- Joins a spotlight's adapter to its tilting head and leads mains wires between them.
- Datum: z = 0 on the tilt axis, which lies along x.
- Top: a 20 mm flange seats at z = 25; two M2.5 screws at x = ±6 enter by 4.6 mm.
- Head: a hub 6.4 mm wide, centred on x = 0, with a neck of 8.4 mm diameter. The neck swings from straight down to horizontal (toward −y) and must stop at both.
- On the hub's +x side is a 9 mm friction washer, 1.5 mm thick. On the −x side are 1.9 mm of washer and disc springs, then a pivot screw: M10×0.75 head 3.3 mm long, pin 2.9 mm in diameter and 12.6 mm long. The springs push with 357 N.
- A 4.5 mm lead sleeve passes over the hub on the −y side and needs slack.
- Hand load: 2 N·m at each stop. 100,000 a year.

Everything here follows from one slot and one bore that meet at the hub. Die-cast aluminium A380 forms both: the bore is drawn upward and the slot downward, so neither needs a side slide.

The slot is 8.8 mm wide, 0.2 mm a side round the neck, and its rounded ends are the two tilt stops. The stem ends in a ball of 9.7 mm radius round the pivot.

The bore is 16.6 × 7 mm at the top, far longer than the sleeve needs, so the leads can bow in it as the head rises. Its throat narrows to 11 × 6 mm, and the slot's lips are cast with a 1 mm rounding. That alone would not protect the leads everywhere: the 9.3 mm cutter for the pivot takes the rounding away from y = −3 to the throat's back end, and the throat's edge in the bore's floor, at z = 5.6, is cast square. Both edges are therefore rounded by 0.5 mm after machining, before mains leads go through.

The pivot is machined from the −x side only, which keeps its features in line: M10 thread, 9.3 mm spot face for the friction washer and a blind 3 mm hole. The hole stops 1.5 mm short of the outside, so the +x cheek stays unbroken.

The M2.5 threads are 6.8 mm deep.

The model, in FreeCAD:

```python
"""Stem."""

import math

import FreeCAD as App
import Part
from FreeCAD import Vector

DRAFT = 1
TAP_DRILL = {2: 1.6, 2.5: 2.05, 3: 2.5}
ORIGIN, X, Z = Vector(0, 0, 0), Vector(1, 0, 0), Vector(0, 0, 1)


def lean(height, angle):
    return height * math.tan(math.radians(angle))


STEM_D = 20
SWIVEL_SCREWS = [(-6, 0), (6, 0)]
SWIVEL_TAP = 6.8
SWIVEL_DRILL = 8
STEM_L, BALL_R, SLOT_W = 25, 9.7, 8.8
BORE_L, BORE_W, THROAT_Z, THROAT_L, LIP_R = 16.6, 7, 5.6, 11, 1  # the leads bow in the bore as the head rises
THROAT_R = BORE_W / 2 - lean(STEM_L - THROAT_Z, 1.5)
THROAT_Y = THROAT_L - BORE_L / 2 + BORE_W / 2 - 2 * THROAT_R  # middle of the throat's round back end
EDGE_R = 0.5  # on the throat's edges, rounded after machining
HUB_W = 6.4
PIN_HOLE = 3
FRICTION_T = 1.5
THRUST_T = 0.8
SEAT_D, SEAT_X, PIN_DEPTH = 9.3, HUB_W / 2 + FRICTION_T, 3.5  # spot face and blind hole, reached through the far cheek
DISC_HIGH = 0.55
DISCS = 2
DISC_Z = FRICTION_T + HUB_W + THRUST_T
PLUG_Z = DISC_Z + DISCS * DISC_HIGH
PLUG_D = 10
PLUG_PITCH = 0.75
PLUG_TAP = PLUG_Z - 2 * PLUG_PITCH
KNUCKLE_D = 8.4


def edges_within(shape, *corners):
    """Edges that lie wholly inside a box."""
    box = App.BoundBox(*corners)
    return [edge for edge in shape.Edges if box.isInside(edge.BoundBox)]


def drafted_slot(front, back, bottom, top, bottom_r, top_r):
    """Upright slot along y with drafted walls; front and back are the middles of its round ends."""
    end = Part.makeCone(bottom_r, top_r, top - bottom, Vector(0, 0, bottom), Z, 180)
    section = Part.makePolygon([
        Vector(-bottom_r, front, bottom),
        Vector(bottom_r, front, bottom),
        Vector(top_r, front, top),
        Vector(-top_r, front, top),
        Vector(-bottom_r, front, bottom),
    ])
    middle = Part.Face(section).extrude(Vector(0, back - front, 0))
    return middle.multiFuse([
        end.translated(Vector(0, back, 0)),
        end.rotated(ORIGIN, Z, 180).translated(Vector(0, front, 0)),
    ]).removeSplitter()


def tapped(size, thread, drill):
    """A blind tapped hole, from z = 0 down."""
    core = TAP_DRILL[size] / 2
    points = [(0, 0), (0, -drill - lean(core, 31)), (core, -drill), (core, -thread), (size / 2, -thread), (size / 2, 0), (0, 0)]
    profile = Part.makePolygon([Vector(x, 0, z) for x, z in points])
    return Part.Face(profile).revolve(ORIGIN, Z, 360)


def stem_bore():
    """Way for the leads, from the top."""
    end = (BORE_L - BORE_W) / 2
    return drafted_slot(-end, end, THROAT_Z, STEM_L, THROAT_R, BORE_W / 2)


def stem_casting():
    half, centre, deep = SLOT_W / 2, (KNUCKLE_D - SLOT_W) / 2, BALL_R + 1
    foot = half + lean(deep, DRAFT)

    # its ends stop the neck at horizontal and at straight down
    left, right = Vector(-half, centre, centre), Vector(half, centre, centre)
    arc = Part.Arc(left, Vector(0, centre, centre + half), right).toShape()
    sides = Part.makePolygon([
        right,
        Vector(foot, centre, centre - deep),
        Vector(-foot, centre, centre - deep),
        left,
    ])
    slot = Part.Face(Part.Wire([arc] + sides.Edges)).extrude(Vector(0, -deep, 0))
    slot_end = [
        Part.makeCone(foot, half, deep, Vector(0, centre, centre - deep), Z, 180),
        Part.makeSphere(half, Vector(0, centre, centre), Z, 0, 90, 180),
    ]
    # throat into the bore
    throat = drafted_slot((BORE_W - BORE_L) / 2, THROAT_Y, 0, THROAT_Z, THROAT_R + lean(THROAT_Z, DRAFT), THROAT_R)
    slot = slot.multiFuse(slot_end).removeSplitter().fuse(throat).removeSplitter()
    slot = slot.makeFillet(LIP_R, edges_within(slot, -4, -9, 1, 4, 4, 5))

    body = Part.makeCone(BALL_R, STEM_D / 2, STEM_L)
    ball = Part.makeSphere(BALL_R, ORIGIN, Z, -90, 0, 360)
    return body.fuse(ball).cut(slot).cut(stem_bore())


def seat_cut():
    """Spot face, with the edge rounded where its cutter crosses the throat."""
    left, right = Vector(-THROAT_R, THROAT_Y, -BALL_R), Vector(THROAT_R, THROAT_Y, -BALL_R)
    arc = Part.Arc(left, Vector(0, THROAT_Y + THROAT_R, -BALL_R), right).toShape()
    sides = Part.makePolygon([
        right,
        Vector(THROAT_R, -STEM_D, -BALL_R),
        Vector(-THROAT_R, -STEM_D, -BALL_R),
        left,
    ])
    throat = Part.Face(Part.Wire([arc] + sides.Edges)).extrude(Vector(0, 0, BALL_R + THROAT_Z - 0.2))
    # turned to keep the cylinder's seam at the back, clear of the throat
    seat = Part.makeCylinder(SEAT_D / 2, STEM_D, Vector(SEAT_X, 0, 0), -X).rotated(ORIGIN, X, 90)
    seat = seat.fuse(throat).removeSplitter()
    seat = seat.makeFillet(EDGE_R, edges_within(seat, -4, -5, -5, 4, 4, 5))
    # spares the wall in front of the throat
    return seat.common(Part.makeBox(2 * STEM_D, 2 * STEM_D, 2 * STEM_D, Vector(-STEM_D, -SEAT_D / 2 - 0.1, -STEM_D)))


def floor_cut():
    """Rounds the throat's edge in the bore's floor."""
    start, diagonal = THROAT_Z - EDGE_R + 0.01, math.sqrt(0.5)
    front = THROAT_Y - THROAT_R
    low, high = Vector(0, front, start), Vector(0, front - EDGE_R, start + EDGE_R)
    arc = Part.Arc(low, Vector(0, front - EDGE_R * (1 - diagonal), start + EDGE_R * diagonal), high).toShape()
    sides = Part.makePolygon([
        high,
        Vector(0, front - EDGE_R, THROAT_Z + 1),
        Vector(0, THROAT_Y, THROAT_Z + 1),
        Vector(0, THROAT_Y, start),
        low,
    ])
    cutter = Part.Face(Part.Wire([arc] + sides.Edges)).revolve(Vector(0, THROAT_Y, 0), Z, 360)
    # stays between the bore's walls
    return cutter.common(
        Part.makeBox(2 * THROAT_R + 0.02, STEM_D, STEM_D, Vector(-THROAT_R - 0.01, -STEM_D / 2, -STEM_D / 2))
    )


stem = stem_casting().cut(seat_cut()).cut(floor_cut())
for d, start in ((PIN_HOLE, -PIN_DEPTH), (PLUG_D, PLUG_TAP)):
    stem = stem.cut(Part.makeCylinder(d / 2, STEM_D, Vector(SEAT_X - start, 0, 0), -X))
for x, y in SWIVEL_SCREWS:
    stem = stem.cut(tapped(2.5, SWIVEL_TAP, SWIVEL_DRILL).translated(Vector(x, y, STEM_L)))

result = stem.removeSplitter()
Part.show(result)
```
